- Job: hold one still point of a small vibrating tube in its holder, keep it from turning, and let it find its own centre.
- Tube: 2.4 mm outside, on the shaft axis (the datum). It sends up to 6 µN m into this part.
- Holder: a round groove, 6.04 mm across and 0.8 mm wide, in two halves that close from opposite sides. The bore beside it is 5 mm.
- Against turning: two 0.5 mm pins on opposite sides of the tube, parallel to each other, each 0.75 mm off the axis on opposite sides. Their inner ends are 2.5 mm from the plane through the axis square to them, and their centre lines lie 0.25 mm along the shaft from the groove's middle.
- Softness: moving the tube 0.1 mm sideways must take well under the 8.8 mN that centres it.
- Electrodes on the tube are live at 15 V peak to peak.
- 20 a year, in a dry room.

It has to be soft, insulating and grip without glue, so I cut it by laser from 0.5 mm silicone sheet of 30 Shore A. Sheet needs no mould, and the slots cost little extra.

The 2.2 mm bore stretches over the tube. With a modulus near 1.1 MPa the hub presses at about 28 kPa, which over 3.8 mm² at a friction of 0.5 holds some 60 µN m against the 6 needed. The 6.2 mm rim is squeezed into the groove.

A plain washer would be too stiff between hub and rim. Two pairs of 0.4 mm arc slots, set a quarter turn apart, leave a thin ring joined by narrow bridges. I estimate 12 to 27 mN/mm sideways, so 0.1 mm takes at most 2.7 mN.

Two notches, 0.6 mm wide, reach in to 2.5 mm for the pins. They lie over the outer bridges, which are 1.1 mm wide so that material remains on both sides.

CAD program (build123d, mm):

```python
"""Node support. Slotted silicone washer, drawn as cut. The key pins lie in its two notches."""

import math
from build123d import *

STATOR_D = 2.4
SUPPORT_T = 0.5
SUPPORT_BORE, SUPPORT_D = STATOR_D - 0.2, 6.2  # stretched over the tube, and squeezed in its groove
SLOT_W, SLOT_ROWS = 0.4, ((1.7, 0.3, 90), (2.4, 1.1, 0))  # each pair of slots: radius, the bridges between them, and their direction
NOTCH_W, NOTCH_R = 0.6, 2.5  # notches for the key pins


def slot_span(radius, bridge):
    """The angle between the centres of a support slot's round ends."""
    return 180 - math.degrees((bridge + SLOT_W) / radius)


with BuildPart() as support:
    with BuildSketch():
        Circle(SUPPORT_D / 2)
        Circle(SUPPORT_BORE / 2, mode=Mode.SUBTRACT)
        for radius, bridge, turn in SLOT_ROWS:
            span = slot_span(radius, bridge)
            for middle in (turn, turn + 180):
                with BuildLine(mode=Mode.PRIVATE) as way:
                    CenterArc((0, 0), radius, middle - span / 2, span)
                SlotArc(way.edge(), SLOT_W, mode=Mode.SUBTRACT)
        with GridLocations(0, SUPPORT_D + 2 * NOTCH_R, 1, 2):
            Rectangle(NOTCH_W, SUPPORT_D, mode=Mode.SUBTRACT)
    extrude(amount=SUPPORT_T / 2, both=True)

result = support.part
```
